The blade pitch of a helicopter's tail rotor is set by a slider on its 6 mm ground steel shaft (5.96 mm). Design the slider's core, 200 a year. It turns with the shaft at about 7,000 rpm and slides 6 mm each way. Measured along the shaft from the middle of an 8 × 16 × 5 mm ball bearing that it carries, a yoke with a 7.98 mm bore is pressed on towards the rotor; the yoke reaches from 2.5 mm, against the bearing's inner ring, to 17.5 mm. Control force is about 40 N in hover and 90 N at full pitch. It must not cock or jam in dust and mist.

A piece that slides on ground steel under a steady push wants a good bearing metal, so it is brass. The bore is reamed to 6 mm, leaving 0.04 mm on the shaft before the presses. The yoke's press, 0.026 mm, squeezes the thin wall and closes the bore beneath it by 0.010 to 0.014 mm; about 0.03 mm is left there, and the sleeve still slides freely.

Length prevents cocking: the sleeve is 21.5 mm long, 3.6 times its bore, and guides the shaft beneath both bearing and yoke. The outside is 8.006 mm over its whole working length. That is a light press in the bearing's inner ring and a firmer one in the yoke's 7.98 mm bore, with no step to machine.

At the far end a flange, 10.4 mm across and 1.5 mm thick, backs the inner ring. The ring is thus trapped between flange and yoke, and carries the control force both ways. A 0.3 mm chamfer starts the presses. Turning and reaming in one set-up keep the 1 mm wall even, which matters for balance at this speed.

CAD program (CadQuery, mm):

```python
"""Pitch sleeve. z = 0 is the middle of its bearing."""

import cadquery as cq

TAIL_Y = -65
TAIL_SHAFT_D = 6
TAIL_LINK = 19
SLIDER_Y = -32
YOKE_Z = SLIDER_Y - TAIL_Y - TAIL_LINK
SLEEVE_D = 8.006

sleeve = (
    cq.Workplane("XZ")
    .polyline([
        (TAIL_SHAFT_D / 2, -4),
        (5.2, -4),
        (5.2, -2.5),
        (SLEEVE_D / 2, -2.5),
        (SLEEVE_D / 2, YOKE_Z + 3.5 - 0.3),
        (SLEEVE_D / 2 - 0.3, YOKE_Z + 3.5),
        (TAIL_SHAFT_D / 2, YOKE_Z + 3.5),
    ])
    .close()
    .revolve(360, (0, 0, 0), (0, 1, 0))
)

result = sleeve
```
